One hand lifts a loaded 4.1 kg centrifuge rotor by this handle while its thumb presses a release button in the top with up to 44 N. With heights from the rotor's foot, the handle stands on a 21 mm neck at 78 mm, which has a 14.5 mm recess 5 mm deep and an M14 × 1.5 thread below it down to 54 mm. The button, 24.85 mm across, has its lower edge at 121 mm and must stop after 9 mm; a 10 mm spring under it stands on the handle at 100 mm, and a 7 mm stem runs down the axis to a rod whose shoulder, cut away by two flats 7 mm apart, stops against the handle at 57 mm, while tube caps sweep 59.9 mm about points 72 mm from the axis and 90 mm up. Spills must drain; 2,000 a year, autoclaved.

The caps pass 12.1 mm from the axis at pivot height, so the handle can't be straight. It has a waist of about 20 mm, swells to a 29 mm grip and flares to a 45 mm rim, which gives the fingers an 8 mm ledge to pull on. The closest cap clears it by 1.3 mm.

Aluminium 6061 turned from bar and anodised is light and strong enough for a hand's load. The curves are gentle, so a turning tool can follow them.

A 25 mm bore guides the button and ends in a step at 112 mm, its stop. Round it the grip's wall thins to about 1.7 mm. Below, an 11 mm pocket holds the spring, and a 7.8 mm hole lets the stem pass and liquid drain.

A 14.44 mm pilot centres the handle, since a thread alone doesn't. The spigot ends at 57 mm, where the rod's shoulder meets it, and a relief behind the thread lets the handle seat on the neck.

The model, in CadQuery:

```python
"""Knob."""

import cadquery as cq

neck_z, neck_d = 78, 21  # the rotor is forged and a die can't form the waist, so the knob is screwed in at this height
neck_thread = 14
pilot_d = 14.5
pilot_l = 4
pilot_play = 0.06
rim_d, rim_z, rim_t = 45, 132.5, 1.8
dish_d, dish_z = 30, 128
grip_d, grip_z, flare_z, waist_d, waist_z = 29, 112, 125, 20, 94
button_bore = 25
button_foot, stroke = 121, 9
spigot_l, relief_d, relief_w = 21, 11.8, 3
floor_z, stem_hole = 100, 7.8  # the knob's floor; it drains past the stem and the rod's flats
spring_pocket = 11


def rounded(*corners):
    """A closed outline through corners (x, y) or (x, y, radius)."""
    points = [c[:2] for c in corners]
    outline = cq.Sketch().polygon(points + points[:1])
    for x, y, radius in (c for c in corners if len(c) == 3):
        outline = outline.reset().vertices(cq.selectors.NearestToPointSelector((x, y, 0))).fillet(radius)
    return outline.reset()


def turned(*corners):
    """An outline of (r, z) corners, revolved about Z."""
    return cq.Workplane("XZ").placeSketch(rounded(*corners)).revolve(360, (0, 0, 0), (0, 1, 0))


spigot_z, pilot_z, stop_z = neck_z - spigot_l, neck_z - pilot_l, button_foot - stroke
knob_spigot = [(neck_thread / 2 - 1.2, spigot_z), (neck_thread / 2, spigot_z + 1.2)]
knob_pilot = [((pilot_d - pilot_play) / 2, pilot_z), ((pilot_d - pilot_play) / 2, neck_z)]
knob_outside = [(neck_d / 2, neck_z), (waist_d / 2 - 0.2, waist_z, 50), (grip_d / 2, grip_z, 40), (grip_d / 2, flare_z, 2), (rim_d / 2, rim_z - rim_t, 1)]
knob_rim = [(rim_d / 2, rim_z, 0.8), (rim_d / 2 - 1.3, rim_z)]
knob_inside = [(dish_d / 2, dish_z), (button_bore / 2 + 0.3, dish_z), (button_bore / 2, dish_z - 0.3), (button_bore / 2, stop_z), (spring_pocket / 2, stop_z)]
knob_floor = [(spring_pocket / 2, floor_z), (stem_hole / 2, floor_z), (stem_hole / 2, spigot_z)]

relief = [(neck_thread / 2, pilot_z - relief_w), (relief_d / 2, pilot_z - relief_w), (relief_d / 2, pilot_z)]
knob = turned(*knob_spigot, *relief, *knob_pilot, *knob_outside, *knob_rim, *knob_inside, *knob_floor)

result = knob
```
